This post stands at the front left corner of a tall white bathroom cabinet and is also its leg. The look is country style, with a curved leg. Heights are from the floor; widths run outward from the door opening.

The side panel butts against its rear face. Seen from there, bolts with 11 mm of thread come in at width 7.5, heights 370, 726, 1111 and 1496, and 6 mm dowels at 402, 930 and 1464. A rail meets its inner edge, with a bolt at 1520 and a dowel at 1544, both 7.5 mm ahead of the rear face. The top lies on it at 1555 and reaches out to width 65. Door and drawer fronts, 15 mm thick, close beside it down to 292, their backs level with its rear face.

Underneath goes a 2 mm nylon glide with a 5 x 8 mm stem. The floor gets wet. With door and loaded drawers open it bears about 130 N. We need 2,000 a year.

One pine plank, 1,553 mm long, serves as post and leg, so there is no joint at the knee. The grain runs along it. I keep both edges within 19 degrees of the grain, so the curved foot has no short grain to snap.

The thickness is 18 mm: the door then lies 3 mm behind the post's face, and the 12 mm bolt pilots stay blind. The inner edge is straight down to 294 mm, because the door and drawers close against that line. The outer edge waves between 60 mm at the top and 50 mm at mid-height, then the leg narrows to about 35 mm and flares outward. At 130 N that section is hardly stressed, so looks decide it.

The outline is routed, with no curve tighter than about 92 mm in radius, and its edges are rounded by 2 mm. The stem hole is 9 mm deep in the middle of the foot, and the glide holds the end grain off the wet floor.

The model, in FreeCAD:

```python
"""Front left post, lying flat: X runs outward from the opening, Y up from the floor, and the rear face is at Z = 0."""

import FreeCAD as App
import Part
from FreeCAD import Vector

HEIGHT = 1570
T, POST_T, EASE = 15, 18, 2  # panels, posts, radius of eased edges
RAIL_H = 53
TOP_Z = HEIGHT - T
RAIL_Z = TOP_Z - RAIL_H
GLIDE_H = 2
STEM_D, STEM_L = 5, 8  # the glide's ribbed stem
POST_OUTER = [(60, TOP_Z), (53, 1150), (50, 800), (57, 400), (59, 300), (51, 210), (42, 112), (60, GLIDE_H)]  # (out from the opening, height)
POST_INNER = [(0, TOP_Z), (0, 294), (5, 264), (10, 234), (8, 204), (24, GLIDE_H)]
GLIDE_X = (POST_OUTER[-1][0] + POST_INNER[-1][0]) / 2
AXIS = T / 2  # the side's bolts and dowels from the inner edge, the rail's from the rear face
BOLT_PILOT = 3.5
DOWEL_D = 6
SEAT = 9
POST_CAMS, POST_DOWELS = (370, 726, 1111, 1496), (402, 930, 1464)  # heights of the side's bolts and dowels
RAIL_CAM = 18
RAIL_DOWEL = 42
BLIND = T - 3  # depth of pilot holes


def bore_seats(board, direction, bolts, dowels):
    """The other half of a joint: pilots for the bolts and seats for the dowels."""
    holes = [Part.makeCylinder(BOLT_PILOT / 2, BLIND, point, direction) for point in bolts]
    holes += [Part.makeCylinder(DOWEL_D / 2, SEAT, point, direction) for point in dowels]
    return board.cut(holes)


sides = []
for points in (POST_OUTER, POST_INNER):
    top, start, *waves = [Vector(x, y, 0) for x, y in points]
    side = [Part.makeLine(top, start)]
    tangent = (start - top).normalize()
    for point in waves:
        # each arc leaves along the tangent of the edge before it
        length = (point - start).Length
        chord = (point - start).normalize()
        cosine = tangent.dot(chord)
        middle = start + (tangent + chord) * (length / (2 * (1 + cosine)))
        side.append(Part.Arc(start, middle, point).toShape())
        tangent = chord * (2 * cosine) - tangent
        start = point
    sides.append(side)
outer, inner = sides
top_edge, bottom_edge = [
    Part.makeLine(Vector(*POST_INNER[end], 0), Vector(*POST_OUTER[end], 0)) for end in (0, -1)
]
outline = Part.Wire([*outer, bottom_edge, *reversed(inner), top_edge])

post = Part.Face(outline).extrude(Vector(0, 0, -POST_T))
post = post.makeFillet(EASE, [edge for edge in post.Edges if edge.BoundBox.ZLength < POST_T / 2])
post = bore_seats(
    post,
    Vector(0, 0, -1),
    [Vector(AXIS, z, 0) for z in POST_CAMS],
    [Vector(AXIS, z, 0) for z in POST_DOWELS],
)
post = post.cut(
    Part.makeCylinder(STEM_D / 2, STEM_L + 1, Vector(GLIDE_X, GLIDE_H, -POST_T / 2), Vector(0, 1, 0))
)
post = bore_seats(
    post,
    Vector(1, 0, 0),
    [Vector(0, RAIL_Z + RAIL_CAM, -AXIS)],
    [Vector(0, RAIL_Z + RAIL_DOWEL, -AXIS)],
)

result = post
Part.show(result)
```
